The toy's face is a dark oval in a pink head, which is screwed together from a left and a right half, with eyes and a mouth that light up from behind, and this part is the dark surface. Taking its flat back plane and the centre of the head's opening as datum, the opening is a squarish oval of 66.5 x 42.5 mm, the head's front lies 3.1 mm ahead at the middle and 2.8 mm at the sides, and a groove 1.4 mm deep runs round the opening with its front wall 1.5 mm ahead at the middle and 1.2 mm at the sides; a tinted lens plate lies behind the back in the same groove, whose rear wall backs it, and its raised light pipes will be shaped to fill whatever windows this part has. No light may show except through the windows, children must not be able to push or pull the face out, and 200,000 are made a year.

Light must come through drawn lines only. Black ABS is opaque all through, so the windows need no masking or paint, and injection moulding forms them with the part.

The visible oval is 66.1 x 42.1 mm, 0.2 mm clear of the opening all round. Behind it a lip 1.1 mm thick reaches 1.2 mm further than the opening. Closing the head's two halves traps the lip in their groove, so the face needs no screws or clips.

The front swells gently, with a radius of 500 mm, to 2.9 mm ahead of the back plane. That keeps it 0.2 mm behind the head's front. The back is hollowed so that the wall stays about 1.5 mm thick.

Each eye is a ring 13.4 mm across with a 1.6 mm line, broken at two places so that the middle stays attached. Two lashes run out from each ring, and the pupils and a small mouth are separate windows.

The model, in build123d:

```python
"""Face mask. It looks toward -y, with z up. The origin lies 31.4 mm behind the back plane and 123.5 mm below the centre of the opening."""

import math
from build123d import *

def turned(x, y, degrees):
    c, s = math.cos(math.radians(degrees)), math.sin(math.radians(degrees))
    return x * c - y * s, x * s + y * c


WALL = 1.5
PLAY = 0.2  # between mouldings
FACE_Y, FACE_Z, FACE_W, FACE_H, FACE_FULL = -34.5, 123.5, 66.5, 42.5, 2.15
MASK_BACK = -31.4
MASK_FRONT = -34.3
MASK_CURVE = 500
MASK_LIP = 1.2
MASK_RIM_T = 1.1
EYE_X = 14.6
EYE_Z = 127.1
EYE_R = 6.7
EYE_LINE = 1.6
EYE_GAP = 1.6
LASH_W = 1.3
PUPILS = ((-1.7, 1.4, 3), (2.1, -1.3, 2.1))  # outward, up, diameter
LASHES = (((4.3, 3.7), (5.9, 5.3), (6.3, 7.3)), ((5.4, 2), (8, 2.7), (9.3, 4.3)))
MOUTH = ((0, 0), (0.5, 0.17), (0.9, 0.55), (1, 0.93), (0.55, 0.93), (0, 0.88))
MOUTH_W, MOUTH_H, MOUTH_Z = 5.6, 5.9, 109.4
CUT = Mode.SUBTRACT


def bearing(a, b):
    return math.degrees(math.atan2(b[1] - a[1], b[0] - a[0]))


def front(y):
    """The plane at y, seen from the front: x to the right, z up."""
    return Plane((0, y, 0), x_dir=(1, 0, 0), z_dir=(0, -1, 0))


def loop(points, plane=Plane.XY):
    """A smooth closed outline through the points."""
    spots = [plane.from_local_coords(p) for p in points]
    way = (spots[1] - spots[-1]) * (2 / 3) - (spots[2] - spots[-2]) / 12
    return Wire([Edge.make_spline([*spots, spots[0]], [way, way], parameters=list(range(len(spots) + 1)), scale=False)])


def both_sides(one_side, width=2.0, height=1.0, z=0.0):
    """The points of an outline that is the same left and right, starting at its widest place on the -x side."""
    points = [(x * width / 2, z + y * height) for x, y in (*one_side, *((-x, y) for x, y in one_side[-2:0:-1]))]
    first = points.index(min(points))
    return points[first:] + points[:first]


def oval(half_w, bottom, top, fullness):
    """The points of an oval: fullness 2 is an ellipse, more is squarer."""
    ways = [turned(-1, 0, 18 * k) for k in range(20)]
    reach = [(abs(c) ** fullness + abs(s) ** fullness) ** (-1 / fullness) for c, s in ways]
    return [(half_w * c * r, (bottom + top) / 2 + (top - bottom) / 2 * s * r) for (c, s), r in zip(ways, reach)]


def paralleled(points, inset):
    """An anticlockwise outline with each point moved inward, square to the outline."""
    ways = [turned(inset, 0, bearing(a, b) + 90) for a, b in zip(points[-1:] + points[:-1], points[1:] + points[:1])]
    return [(x + u, y + v) for (x, y), (u, v) in zip(points, ways)]


def prism(outline, way):
    return Solid.extrude(Face(outline), way)


def along(at, way):
    """The plane for a shape that is turned about the line from `at` along `way`."""
    square = Plane(at, z_dir=way)
    return Plane(at, x_dir=square.x_dir, z_dir=square.x_dir.cross(square.z_dir))


def spun(points, plane=Plane.XZ):
    """A turned shape from its (radius, height) corners; a list among them is a smooth run."""
    runs = [[plane.from_local_coords(p) for p in (run if isinstance(run, list) else [run])] for run in points]
    edges = [Edge.make_spline(run) for run in runs if len(run) > 1]
    edges += [Edge.make_line(a[-1], b[0]) for a, b in zip(runs, runs[1:] + runs[:1]) if (a[-1] - b[0]).length > 1e-6]
    return Solid.revolve(Face(Wire(edges)), 360, Axis(plane.origin, plane.y_dir))


def face_form(grow, y0, y1):
    """The face's oval, larger by grow all round, from y0 back to y1."""
    return prism(loop(oval(FACE_W / 2 + grow, FACE_Z - FACE_H / 2 - grow, FACE_Z + FACE_H / 2 + grow, FACE_FULL), front(y0)), (0, y1 - y0, 0))


def visor(inset=0.0):
    """The gentle dome of the face."""
    dome = [(r, MASK_FRONT + inset + r * r / (2 * MASK_CURVE)) for r in (2, 14, 28, 42)]
    return spun([(0, MASK_BACK + 1), (0, MASK_FRONT + inset), dome, (42, MASK_BACK + 1)], along((0, 0, FACE_Z), (0, 1, 0)))


def face_lights(inset=0.0):
    """Eyes and mouth, drawn forward from the back of the mask."""
    with BuildSketch(front(MASK_BACK + 0.5)) as lights:
        with Locations((EYE_X, EYE_Z)):
            Circle(EYE_R - inset)
            Circle(EYE_R - EYE_LINE + inset, mode=CUT)
            Rectangle(2 * EYE_R + 1, EYE_GAP + 2 * inset, mode=CUT)
        for x, z, d in PUPILS:
            with Locations((EYE_X + x, EYE_Z + z)):
                Circle(d / 2 - inset)
        for lash in LASHES:
            SlotArc(Edge.make_three_point_arc(*((EYE_X + x, EYE_Z + z) for x, z in lash)), LASH_W - 2 * inset)
        mirror(about=Plane.YZ)
        add(Face(loop(paralleled(both_sides(MOUTH, MOUTH_W, MOUTH_H, MOUTH_Z), inset))))
    return extrude(lights.sketch, 6, dir=(0, -1, 0), mode=Mode.PRIVATE)


with BuildPart() as mask:
    add(face_form(MASK_LIP, MASK_BACK - MASK_RIM_T, MASK_BACK))
    add(face_form(-PLAY, FACE_Y - 1, MASK_BACK - 0.5) & visor())
    add([face_form(-PLAY - WALL, FACE_Y - 1, MASK_BACK + 0.5) & visor(WALL), face_lights()], mode=CUT)

result = mask.part
```
